In a battery drawer that rides on a driverless vehicle, a 12.8 kg block must not hop or tip when the vehicle brakes at 1.5 m/s² or crosses a rough floor. The block is 165 mm wide and 170 high, and stands between two drawer walls that measure 176 mm over their outer faces. Each wall has an M5 nut on the block's centreline, 98 mm below the block's top. Block heights vary by a millimetre or two. Hand grips are sunk in the lid from 20 mm either side of that centreline and must stay usable. Drawer slides occupy the outside of the walls from 115 mm below the block's top downwards. 240 are needed a year.

One U-shaped strip over the lid does the job, held by a screw at each side. The forces are small: 12.8 kg × 1.5 m/s² is 19 N. Galvanised sheet of 2 mm, laser-cut and folded twice, is ample and needs no paint.

The strip is 30 mm wide, so it ends 5 mm short of each grip. Its legs are 176 mm apart inside and lie against the outer faces of the walls. They reach 112 mm down, which leaves 9 mm of metal below the screw holes and stays 3 mm above the slides.

The screw holes are upright slots, 10 × 5.5 mm. They let the strap move by about 2 mm up or down, so it can be pressed on to a high or a low block before the screws are tightened.

The model, in build123d:

```python
"""Battery strap."""

import math
from build123d import *

TUBE = 30
BASE_Z = 136
BASE_T = 6
BASE_TOP = BASE_Z + BASE_T
BED_Z = BASE_TOP + TUBE
BED_T = 3
TRAY_Z = BED_Z + BED_T + 6
TRAY_W = 176
TRAY_T = 2
BATTERY = (165, 197, 170)
BATTERY_Z = TRAY_Z + TRAY_T
STRAP_W, STRAP_SCREW_Z = 30, 255
CLEAR = {3: 3.4, 4: 4.5, 5: 5.5, 6: 6.6, 8: 9, 10: 11, 12: 13.5}
CUT = Mode.SUBTRACT


def folded(points, t, r):
    """The section of a folded sheet: one face runs through the points, the metal lies to its left, r is the inside radius."""
    corners = [Vector(*p) for p in points]
    ways = [(b - a).normalized() for a, b in zip(corners, corners[1:])]
    left = [Vector(-w.Y, w.X) for w in ways]
    edges = [Edge.make_line(p, p + n * t) for p, n in ((corners[0], left[0]), (corners[-1], left[-1]))]
    for side in (0, t):
        stops = [corners[0] + left[0] * side]
        for i, corner in enumerate(corners[1:-1]):
            turn = math.atan2(ways[i].cross(ways[i + 1]).Z, ways[i].dot(ways[i + 1]))
            back = (r + t if turn > 0 else r) * math.tan(abs(turn) / 2)
            stops += [corner - ways[i] * back + left[i] * side, corner + ways[i + 1] * back + left[i + 1] * side]
            edges.append(Edge.make_tangent_arc(stops[-2], ways[i], stops[-1]))
        stops.append(corners[-1] + left[-1] * side)
        edges += [Edge.make_line(a, b) for a, b in zip(stops[::2], stops[1::2]) if (b - a).length > 1e-6]
    return Face(Wire.combine(edges)[0])


half, foot = TRAY_W / 2, STRAP_SCREW_Z - 14 - BATTERY_Z - BATTERY[2]
with BuildPart() as strap:
    section = folded([(-half, foot), (-half, 0), (half, 0), (half, foot)], TRAY_T, TRAY_T)
    extrude(Plane.XZ * section, amount=STRAP_W / 2, both=True)
    with BuildSketch(Plane.YZ):
        with Locations((0, foot + 14)):
            SlotOverall(10, CLEAR[5], rotation=90)
    extrude(amount=TRAY_W, both=True, mode=CUT)

result = strap.part
```
